Front half of a small gear motor's housing, by which the unit hangs on a panel. Plan from the motor's axis, heights from the case's rear face, in mm.

- Panel: at height 15.2, M3 threads at (-14, ±24).
- Case: rim at 12.2, R23.3 round the motor and R11.5 round the output at (-27, 0), open inside R22.4 and R10.6. Bores Ø5 H7, in Ø7.4 wall bosses, at (0.99, 18.97), (17.36, -7.73) and (-18.65, -12.06), bottoms at 5.5; M2.5 screws come up to 11.
- Output bush: Ø10.03, flange from 11.7 to 12.6; 190 N sideways. In line with the case within 0.03.
- Gear pins, Ø1.96: at (-5.88, 8.09), tip at 10.7, and (-15.88, 8.08), tip at 13.0. Bear them without locating on them; up to 85 N.
- The gears on them end at 7.7 and 11.3 and need 0.2 end play.
- Grease stays in; dusty, 5 to 50 °C.
- 20,000 a year.

One piece has to hang the unit, line up a bush and bear two pins. At 20,000 a year I die-cast it in zinc and machine only the joint, posts, bosses, seats and threads, in one set-up, so that they lie true to each other.

A 2 mm flange with two ears carries a 1 mm raised panel. Collars bring the ears level with it. Five pockets 1.1 deep save metal and leave a 1.5 mm web.

Three tapped posts, 6.5 long, enter the case's bores and stop 0.2 short of the bottom. The two nearest the output have 0.02 play and line up the bush; the third has 0.2, so it can't fight them.

The first pin's boss reaches down to 7.9 and the second's to 11.5, which gives each gear its 0.2 end play. Their Ø2 bores leave the pins 0.04. A lip 0.5 high stands 0.15 inside the case's wall and holds the grease back.

The part in FreeCAD (millimetres):

```python
"""Cover. Zinc die casting, parted at the flange's underside."""

import math

import FreeCAD as App
import Part
from FreeCAD import Vector

WIDE_R = 24
NOSE_R = 12.2
OUTPUT_OFFSET = 27
FLANK = 90 + math.degrees(math.asin((WIDE_R - NOSE_R) / OUTPUT_OFFSET))  # where the arcs meet their tangents
CASE_H = 12.2
CASE_INSET = 0.7  # behind the cover's flange
WALL = 0.9  # at the mouth
FLOOR = 1.5
INNER_DRAFT = 1.6
ROOT_R = 0.5  # inside corners of the castings
LEAD_IN = 0.3
FINE_LEAD_IN = 0.15  # on holes of 3 and less
FLANGE_T = 2
FLANGE_DRAFT = 2
PANEL_H = 1
PANEL_INSET = 1.2
RELIEF_DRAFT = 7  # panel, pockets and collars
BLEND_R = 0.5
EDGE_R = 0.2
POCKET_DEPTH = 1.1
POCKET_INSET = 5.6
POCKET_CORNER_R = 2.5
CENTRE_PAD_R = 6.2
OUTPUT_PAD_R = 10.8
SPOKE_W = 1.3
SPOKE_ANGLES = (-87, -27, 33, 93, 180)
EAR_X = -14
EAR_PITCH = 48
EAR_R = 3.4
EAR_SLOPE = 30
EAR_ROOT_R = 0.4  # the die has no sharp corner
EAR_HOLE_D = 3.4  # clearance for M3, ISO 273 medium
EAR_HOLE_DRAFT = 1
COLLAR_D = 5.2
WEB_T = 1.5  # under the pockets
LIP_W = 0.9
LIP_H = 0.5
LIP_PLAY = 0.15  # a side; the lip only holds the grease back
LIP_GAP_R = 7.5  # the lip ends so far from each post
POST_CIRCLE_R = 19
POST_ANGLES = (87, -24)
NOSE_POST_SHIFT = 11.5  # along the straight flank, as near the output as its wheel allows
POST_D = 5  # H7 in the case
POST_PLAYS = (0.02, 0.2, 0.02)  # the two posts nearest the output are the dowels that line up its bushes
POST_L = 6.5
POST_THREAD_L = 6.1
POST_DRILL_L = 6.9
POST_BOSS_D = 7.4
POST_BOSS_BLEND_R = 1.2
SCREW_D = 2.5
THREAD_PITCH = 0.45
RING_R = 10
RING_FIRST = -114
RING_STEP = 60
RING_COUNT = 5
VENT_D = 1.2
VENT_EDGE_R = 0.1
VENT_DEPTH = 1.5  # as cast
VENT_DRAFT = 2
VENT_LAND = 0.5  # in front of a drilled seat
PIN_D = 2  # H7 in case and cover
PIN_TIP_L = 2.8  # of the first pin, in the cover's tall boss
PIN_END_GAP = 0.1
PIN_LONG_FOOT_L = 4.5  # of the second pin, which reaches into a cup behind the floor
PIN_BOSS_D = 4.2
FLOOR_BOSS_H = 0.5
FIRST_BOSS_H = 1
PIN_DRILL_D = 1.9  # runs on past the reamer in the blind holes
RUN_OUT = 0.5
END_PLAY = 0.2  # a cluster runs between milled bosses and keeps 0.1 to 0.3
STAGE_2 = (0.4, 14, 36, 0.4)
STAGE_3 = (0.5, 16, 39, 0.55)
LEVEL_GAP = 0.5  # between wheels that overlap
FIRST_WHEEL_W = 2
SECOND_WHEEL_W = 2.5
SECOND_PINION_W = 3.2
THIRD_PINION_W = 3.8
BUSH_D = 10  # H7 in the cover; what stands out is the pilot for a 10 H7 hole
BUSH_EDGE = 0.15
FLANGE_Z = CASE_H + FLANGE_T
FACE_Z = FLANGE_Z + PANEL_H
POCKET_Z = FACE_Z - POCKET_DEPTH
CEILING_Z = POCKET_Z - WEB_T
PIN_SEAT_END = POCKET_Z - VENT_LAND
FLOOR_BOSS_Z = FLOOR + FLOOR_BOSS_H
FIRST_WHEEL_Z = FLOOR + FIRST_BOSS_H
SECOND_WHEEL_Z = FIRST_WHEEL_Z + FIRST_WHEEL_W + LEVEL_GAP
TALL_BOSS_Z = FIRST_WHEEL_Z + FIRST_WHEEL_W + SECOND_PINION_W + END_PLAY
COVER_BOSS_Z = SECOND_WHEEL_Z + SECOND_WHEEL_W + THIRD_PINION_W + END_PLAY
PIN_L = TALL_BOSS_Z + PIN_TIP_L
COLLARED_PIN_Z = FLOOR_BOSS_Z - PIN_LONG_FOOT_L
COLLARED_PIN_L = PIN_SEAT_END - RUN_OUT - PIN_END_GAP - COLLARED_PIN_Z
POST_Z = CASE_H - POST_L


def tan(angle):
    return math.tan(math.radians(angle))


def polar(radius, angle, centre=(0, 0)):
    return centre[0] + radius * math.cos(math.radians(angle)), centre[1] + radius * math.sin(math.radians(angle))


def aside(radius, angle, shift, centre=(0, 0)):
    """The point at that radius that lies shift to the left of the ray at that angle."""
    return polar(radius, angle + math.degrees(math.asin(shift / radius)), centre)


def heading(start, end):
    return math.degrees(math.atan2(end[1] - start[1], end[0] - start[0]))


def centre_distance(stage):
    module, pinion, wheel, _ = stage
    return module * (pinion + wheel) / 2


def bridge(start, end, first, second):
    """The point that lies first from start and second from end, to the right of the line between them."""
    span = math.dist(start, end)
    opening = math.degrees(math.acos((first**2 + span**2 - second**2) / (2 * first * span)))
    return polar(first, heading(start, end) - opening, start)


MOUTH_INSET = CASE_INSET + WALL
MOTOR_AT = (0, 0)
OUTPUT_AT = (-OUTPUT_OFFSET, 0)
RING = [polar(RING_R, RING_FIRST + k * RING_STEP) for k in range(RING_COUNT)]
FIRST_PIN = RING[-1]
SECOND_PIN = bridge(FIRST_PIN, OUTPUT_AT, centre_distance(STAGE_2), centre_distance(STAGE_3))
PIN_PLACES = [*RING, SECOND_PIN]
POSTS = [*(polar(POST_CIRCLE_R, angle) for angle in POST_ANGLES), polar(NOSE_POST_SHIFT, -FLANK - 90, polar(POST_CIRCLE_R, -FLANK))]
EARS = [(EAR_X, EAR_PITCH / 2), (EAR_X, -EAR_PITCH / 2)]


def outline(rounds, inset, z):
    """The wire along arcs and their tangents, set in by inset.

    Each round is a centre and a radius, counterclockwise; a hollow one has a negative radius.
    """
    rounds = [(centre, radius - inset) for centre, radius in rounds]
    following = rounds[1:] + rounds[:1]
    normals = []
    for (start, first), (end, second) in zip(rounds, following):
        opening = math.acos(round((first - second) / math.dist(start, end), 10))
        normals.append(heading(start, end) - math.degrees(opening))
    edges = []
    for k, (centre, radius) in enumerate(rounds):
        begin, finish = normals[k - 1], normals[k]
        sweep = (finish - begin) % 360 if radius > 0 else -((begin - finish) % 360)
        points = [Vector(*polar(radius, begin + t * sweep, centre), z) for t in (0, 0.5, 1)]
        edges.append(Part.Arc(*points).toShape())
        next_centre, next_radius = following[k]
        next_point = Vector(*polar(next_radius, finish, next_centre), z)
        if points[2].distanceToPoint(next_point) > 1e-6:
            edges.append(Part.LineSegment(points[2], next_point).toShape())
    return Part.Wire(edges)


def tapered(rounds, z, height, taper):
    """A solid on that outline that narrows away from z."""
    return Part.makeLoft([outline(rounds, 0, z), outline(rounds, abs(height) * tan(taper), z + height)], True, True)


def pear(inset=0):
    """The gearbox's outline, set in by inset: two arcs and their tangents."""
    return [(MOTOR_AT, WIDE_R - inset), (OUTPUT_AT, NOSE_R - inset)]


def flange_outline():
    """The pear with its two ears."""
    wide, nose = pear()
    slope = math.radians(EAR_SLOPE)
    slope_distance = EAR_X * math.sin(slope) + EAR_PITCH / 2 * math.cos(slope) + EAR_R
    front_root = aside(WIDE_R + EAR_ROOT_R, 180 - EAR_SLOPE, -slope_distance - EAR_ROOT_R)
    back_x = EAR_X - EAR_R - EAR_ROOT_R
    flank = math.radians(FLANK)
    back_root = (back_x, (WIDE_R + EAR_ROOT_R - back_x * math.cos(flank)) / math.sin(flank))
    ear = [(front_root, -EAR_ROOT_R), (EARS[0], EAR_R), (back_root, -EAR_ROOT_R)]
    mirrored = [((x, -y), radius) for (x, y), radius in reversed(ear)]
    return [wide, *ear, nose, *mirrored]


def chamber(inset):
    """The room for the gears: the pear, less the three bosses that are tied to its wall."""
    wide, nose = pear(inset)
    reach = wide[1] - POST_BOSS_BLEND_R
    side = POST_BOSS_D / 2 + POST_BOSS_BLEND_R

    def boss(post, before, after):
        return [(before, POST_BOSS_BLEND_R), (post, -POST_BOSS_D / 2), (after, POST_BOSS_BLEND_R)]

    first, second = (
        boss(post, aside(reach, angle, -side), aside(reach, angle, side))
        for post, angle in zip(POSTS, POST_ANGLES)
    )
    on_flank = polar(reach, -FLANK)
    third = boss(
        POSTS[2],
        polar(NOSE_POST_SHIFT + side, -FLANK - 90, on_flank),
        polar(NOSE_POST_SHIFT - side, -FLANK - 90, on_flank),
    )
    return [wide, *second, wide, *first, wide, nose, *third]


def pocket_outlines():
    """Five pockets between the border, two round pads and the spokes."""
    wide, nose = pear(POCKET_INSET)
    r = POCKET_CORNER_R
    side = SPOKE_W / 2 + r
    outer = wide[1] - r
    inner = CENTRE_PAD_R + r
    output = OUTPUT_PAD_R + r
    pockets = []
    for start, end in zip(SPOKE_ANGLES, (*SPOKE_ANGLES[1:], SPOKE_ANGLES[0] + 360)):
        end_corners = [(aside(outer, end, -side), r)]
        start_corners = [(aside(outer, start, side), r)]
        # The spoke to the output ends at its pad
        if end == 180:
            end_corners = [
                (aside(output, FLANK - 90, nose[1] - r, OUTPUT_AT), r),
                (OUTPUT_AT, -OUTPUT_PAD_R),
                (aside(output, 0, side, OUTPUT_AT), r),
            ]
        if start == 180:
            start_corners = [
                (aside(output, 0, -side, OUTPUT_AT), r),
                (OUTPUT_AT, -OUTPUT_PAD_R),
                (aside(output, 90 - FLANK, r - nose[1], OUTPUT_AT), r),
            ]
        pockets.append([
            wide,
            *end_corners,
            (aside(inner, end, -side), r),
            (MOTOR_AT, -CENTRE_PAD_R),
            (aside(inner, start, side), r),
            *start_corners,
        ])
    return pockets


def edges_at(part, z):
    def height(edge, t):
        return edge.valueAt(edge.FirstParameter + t * (edge.LastParameter - edge.FirstParameter)).z
    return [e for e in part.Edges if all(abs(height(e, t) - z) < 1e-4 for t in (0, 0.3, 0.6))]


def circles(part, diameter, *levels):
    """The round edges of that diameter at those heights."""
    return [e for z in levels for e in edges_at(part, z) if isinstance(e.Curve, Part.Circle) and abs(2 * e.Curve.Radius - diameter) < 1e-3]


def face_at(part, z):
    """The largest flat face at that height."""
    flat = [f for f in part.Faces if isinstance(f.Surface, Part.Plane) and abs(f.Surface.Axis.z) > 0.9999]
    return max((f for f in flat if abs(f.CenterOfMass.z - z) < 1e-4), key=lambda f: f.Area)


def inner_edges(face):
    border = face.OuterWire
    return [e for wire in face.Wires if not wire.isSame(border) for e in wire.Edges]


lip_z = CASE_H - LIP_H
collar_d = COLLAR_D - 2 * PANEL_H * tan(RELIEF_DRAFT)
ear_mouth_d = EAR_HOLE_D + 2 * (FACE_Z - CASE_H) * tan(EAR_HOLE_DRAFT)

# Flange with its ears, the raised panel and the collars
cover = tapered(flange_outline(), CASE_H, FLANGE_T, FLANGE_DRAFT)
cover = cover.makeFillet(EDGE_R, edges_at(cover, FLANGE_Z))
cover = cover.fuse(tapered(pear(PANEL_INSET), FLANGE_Z, PANEL_H, RELIEF_DRAFT)).removeSplitter()
cover = cover.makeFillet(BLEND_R, edges_at(cover, FACE_Z))
for ear in EARS:
    cover = cover.fuse(Part.makeCone(COLLAR_D / 2, collar_d / 2, PANEL_H, Vector(*ear, FLANGE_Z)))
cover = cover.removeSplitter()
cover = cover.makeFillet(BLEND_R, inner_edges(face_at(cover, FLANGE_Z)))
for ear in EARS:
    cover = cover.cut(Part.makeCone(EAR_HOLE_D / 2, ear_mouth_d / 2, FACE_Z - CASE_H, Vector(*ear, CASE_H)))
cover = cover.makeFillet(EDGE_R, circles(cover, collar_d, FACE_Z) + circles(cover, ear_mouth_d, FACE_Z))

# Pockets
for pocket in pocket_outlines():
    cover = cover.cut(tapered(pocket, FACE_Z, -POCKET_DEPTH, RELIEF_DRAFT))
cover = cover.makeFillet(BLEND_R, edges_at(cover, POCKET_Z))
cover = cover.makeFillet(BLEND_R, inner_edges(face_at(cover, FACE_Z)))

# Cored holes in the pockets, one at each pin place
for place in PIN_PLACES:
    cover = cover.cut(Part.makeCone(VENT_D / 2 - VENT_DEPTH * tan(VENT_DRAFT), VENT_D / 2, VENT_DEPTH, Vector(*place, POCKET_Z - VENT_DEPTH)))
cover = cover.makeFillet(VENT_EDGE_R, circles(cover, VENT_D, POCKET_Z))

# Lip round a shallow recess, and the pin bosses; the tall one keeps the first cluster on its level
lip = Part.Face(outline(pear(MOUTH_INSET + LIP_PLAY), 0, lip_z)).extrude(Vector(0, 0, LIP_H))
cover = cover.fuse(lip).removeSplitter()
cover = cover.cut(tapered(chamber(MOUTH_INSET + LIP_PLAY + LIP_W), lip_z, CEILING_Z - lip_z, RELIEF_DRAFT))
for place in PIN_PLACES:
    height = CEILING_Z - (TALL_BOSS_Z if place == FIRST_PIN else COVER_BOSS_Z)
    cover = cover.fuse(Part.makeCone(PIN_BOSS_D / 2, PIN_BOSS_D / 2 + height * tan(INNER_DRAFT), height, Vector(*place, CEILING_Z - height)))
cover = cover.removeSplitter()
cover = cover.makeFillet(ROOT_R, face_at(cover, CEILING_Z).Edges)

# Posts
for post, play in zip(POSTS, POST_PLAYS):
    cover = cover.cut(Part.makeCylinder(LIP_GAP_R, LIP_H, Vector(*post, lip_z))).removeSplitter()
    cover = cover.fuse(Part.makeCylinder((POST_D - play) / 2, POST_L, Vector(*post, POST_Z))).removeSplitter()
cover = cover.makeChamfer(LEAD_IN, edges_at(cover, POST_Z))
for post in POSTS:
    cover = cover.cut(Part.makeCylinder(SCREW_D / 2, POST_THREAD_L, Vector(*post, POST_Z)))
    cover = cover.cut(Part.makeCylinder((SCREW_D - THREAD_PITCH) / 2, POST_DRILL_L, Vector(*post, POST_Z)))
cover = cover.makeChamfer(FINE_LEAD_IN, circles(cover, SCREW_D, POST_Z))

# Seats of the bush and of the two pins, which close their front holes from behind
for place, boss_z, tip_z in ((FIRST_PIN, TALL_BOSS_Z, PIN_L), (SECOND_PIN, COVER_BOSS_Z, COLLARED_PIN_Z + COLLARED_PIN_L)):
    cover = cover.cut(Part.makeCylinder(PIN_D / 2, tip_z + PIN_END_GAP - boss_z, Vector(*place, boss_z)))
    cover = cover.cut(Part.makeCylinder(PIN_DRILL_D / 2, PIN_SEAT_END - boss_z, Vector(*place, boss_z)))
cover = cover.cut(Part.makeCylinder(BUSH_D / 2, FACE_Z - CEILING_Z, Vector(*OUTPUT_AT, CEILING_Z)))
cover = cover.makeChamfer(FINE_LEAD_IN, circles(cover, PIN_D, TALL_BOSS_Z, COVER_BOSS_Z))
cover = cover.makeChamfer(LEAD_IN, circles(cover, BUSH_D, CEILING_Z))
cover = cover.makeChamfer(BUSH_EDGE, circles(cover, BUSH_D, FACE_Z))

result = cover
Part.show(result)
```
